- Carries four surface-mount diaphragm valves in a heated gas manifold and links their gas paths. 200 a year.
- Datum: outlet end (x = 0) and the long axis. Valve faces lie 21 mm from the axis: precursor x = 19.5 and carrier 63.25 on top; water 40 and purge 79.5 in front.
- Each valve: 38.2 square flange, M5 on a 30.2 square, three 4.6 ports at 7.75 pitch along x, C-seals in 7.4 × 0.6 counterbores.
- Tubes 9.53 × 0.89, butt welded: outlet x = 0 and inert x = 99, on the axis; precursor at the rear, x = 19.5; water from below, x = 40, 11.5 forward.
- Inert gas crosses the purge chamber to the carrier's centre port. The purge centre port feeds the carrier chamber; then come the water and precursor chambers and the outlet.
- Bracket: four M3, 18 wide × 37 high, in the outlet end.
- Vacuum to 10 bar, 200 °C, Ra 0.25 µm, no crevices.

The gas path decides this block. Straight cross-drillings between the valves would need plugs, and each plug leaves a crevice. So every passage is drilled from a port or weld end that stays in use. Four 4.5 mm links slant at 14° to 23° from a seal counterbore to the axis, where each meets a port from the other face. A flat-bottomed 4.6 mm pilot, 3 deep, lets each slanted drill start square.

The block is milled from 316L bar, which welds well, and its passages are electropolished with cathodes led into them.

The given valve positions are staggered, so the M5 holes of the two faces pass each other: the nearest are 6.95 apart, leaving 1.95 mm of metal. They are tapped 9.5 deep.

Round each weld port a recess 4 mm deep leaves a lip of (9.53 − 7.75) / 2 = 0.89 mm, the tube's own wall, so both edges melt alike. The M3 holes are tapped 6 deep and keep only 1.0 mm to the top and bottom faces.

The part in CadQuery (millimetres):

```python
"""Block."""

from math import radians, tan
import cadquery as cq

BREAK = 0.3
POINT = 140
BOLT_SQUARE = 30.2
PORT_D, PORT_OFFSET, SEAL_BORE, SEAL_DEEP = 4.6, 7.75, 7.4, 0.6
SIDES = (0, 1, -1)
PORTS = [(side * PORT_OFFSET, 0) for side in SIDES]
SCREW_D = 5
HEAD_D = 8.5
SCREW_CORE, SCREW_TAPPED, SCREW_DRILLED = 4.2, 9.5, 12
BLOCK_L, BLOCK_W = 99, 42
PRECURSOR_X, REACTANT_X, CARRIER_X = 19.5, 40, 63.25
HEAD_GAP = 0.8                                  # between the neighbouring screw heads of the two front valves
PURGE_X = REACTANT_X + BOLT_SQUARE + HEAD_D + HEAD_GAP
WELD_BORE_DEEP, LINK_D, OVERRUN = 13, 4.5, 1    # behind each tube; passages that meet a port's hole; drills pass a crossing
SPOT_DEEP = 3                                   # flat-bottomed pilot of the port's size, which starts each slanted drill square
RECESS_D, RECESS_DEEP = 20, 4                   # leaves a thin weld lip at each port
SMALL_RECESS_D = 16
MOUNT_D, MOUNT_CORE, MOUNT_GRID = 3, 2.5, (18, 37)
MOUNT_TAPPED, MOUNT_DRILLED = 6, 8
TUBE_D, TUBE_BORE = 9.53, 7.75
STUB_Y = -11.5
HALF = BLOCK_W / 2
STATIONS = {"precursor": cq.Plane((PRECURSOR_X, 0, HALF), (1, 0, 0), (0, 0, 1)),
            "carrier": cq.Plane((CARRIER_X, 0, HALF), (-1, 0, 0), (0, 0, 1)),
            "reactant": cq.Plane((REACTANT_X, -HALF, 0), (-1, 0, 0), (0, -1, 0)),
            "purge": cq.Plane((PURGE_X, -HALF, 0), (1, 0, 0), (0, -1, 0))}
OUTLET = cq.Plane((0, 0, 0), (0, 1, 0), (-1, 0, 0))
INERT_INLET = cq.Plane((BLOCK_L, 0, 0), (0, 1, 0), (1, 0, 0))
PRECURSOR_INLET = cq.Plane((PRECURSOR_X, HALF, 0), (1, 0, 0), (0, 1, 0))
REACTANT_INLET = cq.Plane((REACTANT_X, STUB_Y, -HALF), (1, 0, 0), (0, 0, -1))
WELD_PORTS = {"reactant inlet": (REACTANT_INLET, SMALL_RECESS_D, True),     # face, recess, whether it is drilled on to a centre port
              "precursor inlet": (PRECURSOR_INLET, SMALL_RECESS_D, True),
              "inert inlet": (INERT_INLET, SMALL_RECESS_D, False),
              "outlet": (OUTLET, RECESS_D, False)}
MOUTHS = {(name, side): cq.Plane(station.origin + cq.Vector(side * PORT_OFFSET, 0, 0), station.xDir, station.zDir)
          for name, station in STATIONS.items() for side in SIDES}
LINKS = {("purge", -1): ("carrier", 0), ("carrier", 1): ("purge", 0), ("carrier", -1): ("reactant", 1), ("precursor", 1): ("reactant", -1)}
SLANTS = {port: (MOUTHS[port].toWorldCoords((0, 0, -SEAL_DEEP)), cq.Vector(MOUTHS[other].origin.x, 0, 0)) for port, other in LINKS.items()}
BRANCHES = {port: HALF + OVERRUN for port in MOUTHS if port not in LINKS} | {("reactant", 0): HALF + STUB_Y + OVERRUN}


def point_length(d):
    return d / 2 / tan(radians(POINT / 2))


def drilled(at, d, deep):
    """Blind holes down from the points of a workplane, with the drill's point."""
    half = [(0, 0), (d / 2, 0), (d / 2, -deep), (0, -deep - point_length(d))]
    drill = cq.Workplane("XZ").polyline(half).close().revolve(360, (0, 0), (0, 1))
    return at.eachpoint(drill.val(), useLocalCoordinates=True)


block = (
    cq.Workplane("XY")
    .box(BLOCK_L, BLOCK_W, BLOCK_W, centered=(False, True, True))
    .edges()
    .chamfer(BREAK)
)

for face, recess, drilled_on in WELD_PORTS.values():
    block = block.cut(cq.Workplane(face).circle(recess / 2).circle(TUBE_D / 2).extrude(-RECESS_DEEP))
    block = block.cut(drilled(cq.Workplane(face), TUBE_BORE, WELD_BORE_DEEP))
    if drilled_on:
        block = block.cut(drilled(cq.Workplane(face), LINK_D, HALF))

for port, deep in BRANCHES.items():
    block = block.cut(drilled(cq.Workplane(MOUTHS[port]), PORT_D, deep))

for start, end in SLANTS.values():
    slant = cq.Plane(start, normal=start - end)
    spot = cq.Workplane(slant).workplane(offset=OVERRUN).circle(PORT_D / 2).extrude(-SPOT_DEEP - OVERRUN)
    block = block.cut(spot)
    block = block.cut(drilled(cq.Workplane(slant), LINK_D, (start - end).Length))

for station in STATIONS.values():
    block = block.cut(cq.Workplane(station).pushPoints(PORTS).circle(SEAL_BORE / 2).extrude(-SEAL_DEEP))
    screws = cq.Workplane(station).rarray(BOLT_SQUARE, BOLT_SQUARE, 2, 2)
    block = block.cut(drilled(screws, SCREW_CORE, SCREW_DRILLED))
    block = block.cut(screws.circle(SCREW_D / 2).extrude(-SCREW_TAPPED))

mounts = cq.Workplane(OUTLET).rarray(*MOUNT_GRID, 2, 2)
block = block.cut(drilled(mounts, MOUNT_CORE, MOUNT_DRILLED))
block = block.cut(mounts.circle(MOUNT_D / 2).extrude(-MOUNT_TAPPED))

result = block
```
